The alternator of an enclosed diesel generator set bolts to the engine at one end. Near its middle it rests on two rubber mounts, through a foot on each side.

- Datum: the shaft's axis. The alternator's steel barrel is 351.5 mm in outside diameter, with a wall of 4.76 mm.
- Each mount's top lies 156 mm below the axis and 190 mm to the side. It is 68 mm across and has an M12 thread in its middle, bolted from above with a 24 mm washer.
- The mounts carry about 145 kg each on average. Design for their rating of 250 kg, which is 2.45 kN, under engine vibration at 1,500 rpm.
- An earth lead must bolt on with M8 at either side, reached from outside.
- One shape has to serve both sides. We need 800 a year.

Weight has to pass from a round barrel to a mount that stands further out, so the foot is an L: a leg under the barrel and a toe on the mount. It is laser-cut from 9.53 mm S235, folded once, welded on and painted with the barrel. The earth thread and a 20 mm circle round it on the outer face are masked first, so that the lead bolts to bare steel.

The leg's inner face stands 150 mm from the axis. Its square top edge touches the barrel there and leaves a vee that opens to about 18 mm at the outer face, which the weld fills.

The load acts 35.2 mm from the middle of the leg. The leg's weakest section runs through the earth hole: 64 x 9.53² / 6 = 969 mm³, so 2,450 x 35.2 / 969 = 89 MPa. The barrel's thinner wall works harder. It takes the bending about half to each side of the weld, on 72 x 4.76² / 6 = 272 mm³: 2,450 x 35.2 / 2 / 272 = 159 MPa. S235 yields at 235.

Vibration tries the weld, whose root lies at the leg's inner face, where the load pulls. The weld must therefore fuse through to that face. A one-sided weld lasts at a swing of about 26 MPa. On the leg's full width, 72 x 9.53² / 6 = 1,090 mm³, that is 26 x 1,090 / 35.2 = 805 N, or 400 N up and down. A mount that sinks 5 mm under 2,450 N passes on so much only if the foot shakes 0.8 mm each way; a running set shakes by a few tenths.

The toe is rounded to 36 mm about its 13.5 mm hole, just over the mount's 34. The inside bend radius of 12 mm ends 6 mm short of the washer. The M8 earth thread has the full 9.5 mm of plate. The foot is symmetrical about its mid-width, so it fits either side when turned round.

CAD program (build123d, mm):

```python
"""Alternator foot. Its round toe stands on the mount; the leg's square edge leaves a vee for the weld to the barrel."""

from math import sqrt
from build123d import *

PLATE = 4.76
CLEAR = {3: 3.4, 4: 4.5, 5: 5.5, 6: 6.6, 8: 9, 10: 11, 12: 13.5}
AXIS_Z = 376
MOUNT_X = 190
BEARER_Z = 180
MOUNT_H = 40
FOOT_DROP = AXIS_Z - BEARER_Z - MOUNT_H
BARREL_BORE = 342
BARREL_R = BARREL_BORE / 2 + PLATE
FOOT_X, FOOT_W, FOOT_T, FOOT_BEND = 150, 72, 9.53, 12
FOOT_EARTH = 108
ADD, CUT = Mode.ADD, Mode.SUBTRACT
X, Y, Z = Vector(1, 0, 0), Vector(0, 1, 0), Vector(0, 0, 1)
ALONG = {"x": X, "y": Y, "z": Z}
ACROSS = {"x": Plane.YZ, "y": Plane.XZ, "z": Plane.XY}


def outline(*corners):
    """A polygon; a corner's third number rounds it."""
    with BuildSketch(mode=Mode.PRIVATE) as s:
        Polygon(*[c[:2] for c in corners], align=None)
        for u, v, r in (c for c in corners if len(c) == 3 and c[2]):
            fillet(s.vertices().sort_by_distance((u, v, 0))[0], r)
    return s.sketch


def rect(u0, u1, v0, v1, r=0):
    return outline((u0, v0, r), (u1, v0, r), (u1, v1, r), (u0, v1, r))


def repeated(sketch, places):
    return Sketch([face.moved(place) for place in places for face in sketch.faces()])


def discs(d, at=((0, 0),), bore=0):
    with BuildSketch(mode=Mode.PRIVATE) as s:
        Circle(d / 2)
        if bore:
            Circle(bore / 2, mode=CUT)
    return repeated(s.sketch, [Pos(*spot) for spot in at])


def folded(line, t):
    """The section of a folded sheet: line is one face, with the metal on its left (t < 0: right). Bends have an inside radius of one thickness, or a corner's third number."""
    spots = [Vector(*p[:2]) for p in line]
    ways = [(b - a).normalized() for a, b in zip(spots, spots[1:])]
    near, far = [], []
    for corner, p, a, b in zip(line, spots, ways[:1] + ways, ways + ways[-1:]):
        q = p + Z.cross(a + b) * (t / (1 + a.dot(b)))
        turn, r = a.cross(b).Z * t, corner[2] if len(corner) == 3 else abs(t)
        near.append((p.X, p.Y, 0 if abs(turn) < 1e-9 else r + abs(t) * (turn > 0)))
        far.append((q.X, q.Y, 0 if abs(turn) < 1e-9 else r + abs(t) * (turn < 0)))
    return outline(*near, *reversed(far))


def slab(axis, sketch, start, end, mode=ADD):
    """Extrudes the sketch along an axis, from start to end."""
    return extrude(Pos(ALONG[axis] * min(start, end)) * (ACROSS[axis] * sketch), abs(end - start), dir=ALONG[axis], mode=mode)


def cut(axis, sketch, start, end):
    slab(axis, sketch, start, end, CUT)


def drill(axis, d, spots, start, end):
    cut(axis, discs(d, spots), start, end)


half, top = FOOT_W / 2, -sqrt(BARREL_R ** 2 - FOOT_X ** 2)
with BuildPart() as p:
    slab("z", folded([(FOOT_X, top), (FOOT_X, -FOOT_DROP, FOOT_BEND), (MOUNT_X, -FOOT_DROP)], FOOT_T), -half, half)
    slab("y", Pos(MOUNT_X, 0) * (discs(FOOT_W) & rect(0, FOOT_W, -FOOT_W, FOOT_W)), -FOOT_DROP, FOOT_T - FOOT_DROP)
    drill("y", CLEAR[12], [(MOUNT_X, 0)], -FOOT_DROP, FOOT_T - FOOT_DROP)
    drill("x", 8, [(-FOOT_EARTH, 0)], FOOT_X, FOOT_X + FOOT_T)  # an earth point on either side, for leads alone

result = p.part
```
